- Three of these hold a resolver's stator in a motor's rear casting. Before tightening, the resolver is turned a few degrees to its zero, so it has no fixed holes.
- Radii from the motor's axis: the resolver offers a flat ledge from 23 to 26.2 mm, with its round cap rising inside that. The casting offers a rest, 5.5 mm wide, level with the ledge, from 34.7 mm outward. The casting's wall begins at 41 mm.
- An M3 screw stands between them at 30.5 mm, with a disc spring of 8 mm under its head. It pulls with 500 N.
- Inside a closed, dry motor.
- 15,000 a year.

The ledge and the rest are level, so a flat plate will do, with no bend to hold to size. It bridges the two, and the screw pulls it down between them.

The toe reaches 7 mm inward from the screw. It covers 2.7 mm of the ledge and stays 0.5 mm off the cap, so the resolver can still turn under it. The heel reaches 6.5 mm outward and has about 2.3 mm on the rest. The lengths are nearly equal, so about half of the 500 N holds the resolver.

At worst the plate bears on its very ends: 500 × 6.5 / 13.5 × 7 = 1,690 N mm at the hole. With 11 mm of width, a 3.4 mm hole and 2.5 mm of thickness that makes 213 MPa, safe in S355. At 2 mm it would be 333 MPa, too close to yield.

A compound die cuts hole and outline in one stroke. Zinc keeps off rust.

CAD program (build123d, mm):

```python
"""Resolver clamp. The toe presses on the resolver, the heel lies on a rest of the casting, and the screw pulls between them with 500 N, through a disc spring.

Drawn about the screw's axis, with the toe towards -X; the motor's axis lies at X = -30.5. Z points to the screw's head.
"""

from build123d import *

CLEAR = {3: 3.4, 4: 4.5, 5: 5.5}
CLAMP_T = 2.5
CLAMP_W = 11
CLAMP_CORNER_R = 2
CLAMP_TOE = 7
CLAMP_HEEL = 6.5

with BuildPart() as clamp:
    with BuildSketch():
        with Locations(((CLAMP_HEEL - CLAMP_TOE) / 2, 0)):
            RectangleRounded(CLAMP_TOE + CLAMP_HEEL, CLAMP_W, CLAMP_CORNER_R)
    extrude(amount=CLAMP_T)
    Hole(CLEAR[3] / 2)

result = clamp.part
```
